The arm joins a phone clamp to a hand-set tilt hinge. Positions are from the hinge axis.

Hinge: the arm straddles a lug of 7.5 mm radius, flanks 1 degree off vertical, with 13 mm friction washers whose outer faces are 17.6 mm apart. It must stop at 37 degrees each way. An M4 × 30 screw, three 10 mm disc springs (1.8 mm high together) and a 7 mm nut squeeze it with 240 N. Snap caps hide both ends: 13.8 mm bore, 3.5 mm deep, with a 13.1 mm bead 0.7 to 1.0 mm from the rim. A turntable lies 10.3 mm below.

Clamp: its flat back is 11 mm behind the axis, centred 73.5 mm up. A knob with a 22 mm face and a 10 mm hub, 2.7 mm long, draws it on from behind. Phone and jaw corners sweep 55.5 mm about that centre. A slipping phone must be caught.

Load 0.25 N m, and 0.53 N m when a hand turns the hinge against its friction; 100,000 a year.

A thin blade behind the phone has to be stiff, so this is PA6-GF30, injection moulded with three slides.

The blade is 26 mm wide and 3 mm thick at the head. That is more than the knob's 2.7 mm hub, so the knob clamps the blade and does not bottom. Three grooves thin it to 2.2 mm at their lower ends. Even without the lands between them, 250 N mm / (26 × 2.2² / 6) = 12 MPa. A hand that turns the hinge makes it 530 N mm / 21 mm³ = 25 MPa, about a quarter of what moist PA6-GF30 bears.

The foot reaches 15.4 mm forward as a ledge, 19.3 mm up, to catch the phone. It is dished at 55.6 mm about the clamp's centre for the corners to pass.

Below, the foot is a hollow fork. Only two round pads reach the washers, and two ribs with faces at 38 degrees meet the lug's flanks at 37. Cheeks of 10 mm radius clear the turntable. Each side has a boss with two ears, 3.5 mm wide, for the caps. One boss seats the springs, the other the nut.

The model, in CadQuery:

```python
"""Arm."""

import math
import cadquery as cq

DRAFT = 1
RIB_DRAFT = 0.6
SLIDE_PLAY = 0.15
LEAD_IN = 0.4
M4_CLEAR = 4.2
M4_FLATS = 7
TILT = 37
LUG_R = 7.5
WASHER_D = 13
ARM_W, ARM_EDGE, ROLL_H = 26, 0.6, 73.5
BLADE_FRONT, BLADE_BACK, BELLY, HEEL = -11, -14, (-15.3, 36), (-13.6, 7)
CHEEK_R, CHEEK_X, HEEL_ANGLE = 10, 10.2, 40
TOE_Y, TOE_Z, LEDGE_Z, MOUTH_Z, MOUTH_Y = 15.4, 0.6, 19.3, -0.3, (-10.4, 13.4)
DISH_X = 12.2
GROOVES, GROOVE_Z, GROOVE_FLOOR = [(-7.9, 5.2), (0, 8), (7.9, 5.2)], (20, 61), -13.2
PAD_X, STOP_RIB_X, STOP_RIB_T = 8.8, 3.5, 2.2
CAP_D = 16.8
CAP_H = 4.5
CAP_BOSS_D = 12.8
CAP_BOSS_H = 3
CATCH_R = 6.85
CATCH_ROOT = 6.15
CATCH_W = 3.5
NECK_L = 1.3
NUT_SEAT_X = 10.2
HEAD_SEAT_X = 12.2
DISC_SPRING = (10, 4.2, 0.5)
KNOB_HUB_D = 10
DISH_R = math.hypot(ROLL_H - LEDGE_Z, DISH_X)
CEILING = ROLL_H - DISH_R - 2


def polar(r, angle):
    return r * math.cos(math.radians(angle)), r * math.sin(math.radians(angle))


def lean(height, angle=DRAFT):
    """How far a drafted wall of that height leans."""
    return height * math.tan(math.radians(angle))


half = ARM_W / 2

# Side outline: blade, belly, heel, round cheek, toe and ledge
top, toe = ROLL_H + half + 1, (MOUTH_Y[1] + 0.4, MOUTH_Z)
heel_end = polar(CHEEK_R, 180 + HEEL_ANGLE)
toe_start = polar(CHEEK_R, math.degrees(math.atan2(toe[1], toe[0]) - math.acos(CHEEK_R / math.hypot(*toe))))
arm = (
    cq.Workplane("YZ", origin=(-half, 0, 0))
    .moveTo(*toe_start)
    .lineTo(*toe)
    .lineTo(TOE_Y, TOE_Z)
    .lineTo(TOE_Y, LEDGE_Z - lean(TOE_Y - BLADE_FRONT))
    .lineTo(BLADE_FRONT, LEDGE_Z)
    .lineTo(BLADE_FRONT, top)
    .lineTo(BLADE_BACK, top)
    .lineTo(BLADE_BACK, GROOVE_Z[1])
    .threePointArc(BELLY, HEEL)
    .tangentArcPoint(heel_end, relative=False)
    .threePointArc((0, -CHEEK_R), toe_start)
    .close()
    .extrude(ARM_W)
)
round_top = (
    cq.Workplane("XZ")
    .moveTo(-half, ROLL_H)
    .threePointArc((0, ROLL_H + half), (half, ROLL_H))
    .lineTo(half + 1, ROLL_H)
    .lineTo(half + 1, ROLL_H + 2 * half)
    .lineTo(-half - 1, ROLL_H + 2 * half)
    .lineTo(-half - 1, ROLL_H)
    .close()
    .extrude(2 * TOE_Y)
)
arm = arm.cut(round_top)
arm = (
    arm.edges()
    .filter(lambda e: abs(e.Center().x) > half - 0.01 or e.Center().z > ROLL_H + 1)
    .filter(lambda e: e.BoundingBox().ylen > 4 or e.BoundingBox().zlen > 0.5)
    .fillet(ARM_EDGE)
)

# The ledge is dished about the roll axis, for the corners of jaw and phone to pass
dish = cq.Solid.makeCone(
    DISH_R, DISH_R + lean(2 * TOE_Y), 2 * TOE_Y, cq.Vector(0, BLADE_FRONT, ROLL_H), cq.Vector(0, 1, 0)
)
arm = arm.cut(cq.Workplane(obj=dish))

# Three grooves that run out under the knob
groove = [(GROOVE_FLOOR, GROOVE_Z[0]), (BLADE_BACK, GROOVE_Z[1] - 0.5), (BELLY[0] - 1, GROOVE_Z[1]), (BELLY[0] - 1, GROOVE_Z[0] - 0.2)]
for x, width in GROOVES:
    arm = arm.cut(cq.Workplane("YZ", origin=(x - width / 2, 0, 0)).polyline(groove).close().extrude(width))

# Fork: the foot is hollow from below, but for the friction pads and two stop ribs
slack = lean(CHEEK_R + 1 + MOUTH_Z, RIB_DRAFT)
mouth_mid, mouth_depth = sum(MOUTH_Y) / 2, MOUTH_Y[1] - MOUTH_Y[0]
arm = arm.cut(
    cq.Workplane("XY", origin=(0, 0, -CHEEK_R - 1))
    .rect(2 * (CHEEK_X + slack), 4 * TOE_Y)
    .extrude(CHEEK_R + 1 + MOUTH_Z, taper=RIB_DRAFT)
)
arm = arm.cut(
    cq.Workplane("XY", origin=(0, mouth_mid, MOUTH_Z))
    .rect(2 * CHEEK_X, mouth_depth)
    .extrude(CEILING - MOUTH_Z, taper=RIB_DRAFT)
)

pad = WASHER_D / 2
pads = (
    cq.Workplane("YZ", origin=(-CHEEK_X - 1, 0, 0))
    .moveTo(*polar(pad, -DRAFT))
    .lineTo(pad + lean(CEILING), CEILING + 1)
    .lineTo(-pad - lean(CEILING), CEILING + 1)
    .lineTo(*polar(pad, 180 + DRAFT))
    .threePointArc((0, -pad), polar(pad, -DRAFT))
    .close()
    .extrude(2 * (CHEEK_X + 1))
)
slope = lambda z: PAD_X - lean(z - pad / 2, RIB_DRAFT)
gap = [(slope(-pad) + LEAD_IN, -pad - 0.1), (slope(1 - pad), 1 - pad), (slope(LEDGE_Z), LEDGE_Z)]
pads = pads.cut(
    cq.Workplane("XZ", origin=(0, 2 * pad, 0))
    .polyline(gap + [(-x, z) for x, z in reversed(gap)])
    .close()
    .extrude(4 * pad)
)
arm = arm.union(pads)

y, z = polar(LUG_R, TILT + DRAFT)
reach = y + lean(z + CHEEK_R, TILT + DRAFT)
swing = cq.Workplane("YZ", origin=(-PAD_X, 0, 0))
ribs = (
    cq.Workplane("YX", origin=(0, mouth_mid, CEILING + 1))
    .pushPoints([(0, -STOP_RIB_X), (0, STOP_RIB_X)])
    .rect(mouth_depth + 0.6, STOP_RIB_T)
    .extrude(CEILING + 1 - MOUTH_Z, taper=RIB_DRAFT)
    .cut(
        cq.Workplane("YZ", origin=(-PAD_X, 0, 0))
        .polyline([(y, z), (-y, z), (-reach, -CHEEK_R), (reach, -CHEEK_R)])
        .close()
        .extrude(2 * PAD_X)
    )
    .cut(cq.Workplane("YZ", origin=(-PAD_X, 0, 0)).circle(LUG_R + 0.3).extrude(2 * PAD_X))
)
arm = arm.union(ribs)

# Bosses for the caps, each with two ears that its cap snaps over
neck, end = half + NECK_L, half + CAP_BOSS_H
boss = [(half - 1, 0), (half - 1, CAP_BOSS_D / 2), (end - LEAD_IN, CAP_BOSS_D / 2), (end, CAP_BOSS_D / 2 - LEAD_IN), (end, 0)]
ear = [(neck, 0), (neck, CATCH_R), (neck + 0.5, CATCH_R), (end - LEAD_IN, CAP_BOSS_D / 2 - 0.1), (end - LEAD_IN, 0)]
for side in (-1, 1):
    arm = arm.union(
        cq.Workplane("XZ").polyline([(side * x, r) for x, r in boss]).close().revolve(360, (0, 0, 0), (1, 0, 0))
    )
    arm = arm.union(
        cq.Workplane("XZ")
        .polyline([(side * x, r) for x, r in ear])
        .close()
        .revolve(360, (0, 0, 0), (1, 0, 0))
        .intersect(cq.Workplane("XY").box(2 * ARM_W, CAP_D, CATCH_W))
    )
    arm = arm.cut(
        cq.Workplane("XY")
        .pushPoints([(side * (half + NECK_L / 2), way * (CATCH_ROOT + 1)) for way in (-1, 1)])
        .box(NECK_L, 2, CAP_BOSS_D)
    )

# Hinge bore, with the seats of the disc springs and of the nut
arm = arm.cut(cq.Workplane("YZ", origin=(-ARM_W, 0, 0)).circle(M4_CLEAR / 2).extrude(2 * ARM_W))
seat_r = DISC_SPRING[0] / 2 + SLIDE_PLAY
head_seat = cq.Solid.makeCone(
    seat_r, seat_r + lean(CAP_H, RIB_DRAFT), CAP_H, cq.Vector(-HEAD_SEAT_X, 0, 0), cq.Vector(-1, 0, 0)
)
arm = arm.cut(cq.Workplane(obj=head_seat))
arm = arm.cut(
    cq.Workplane(cq.Plane(origin=(end, 0, 0), xDir=(0, 1, 0), normal=(-1, 0, 0)))
    .polygon(6, (M4_FLATS + 0.26) / math.cos(math.radians(30)))
    .extrude(end - NUT_SEAT_X, taper=DRAFT)
)

# Eye for the knob's hub
arm = arm.cut(
    cq.Workplane("XZ", origin=(0, BLADE_FRONT + TOE_Y / 2, ROLL_H)).circle(KNOB_HUB_D / 2 + 0.15).extrude(TOE_Y)
)

result = arm
```
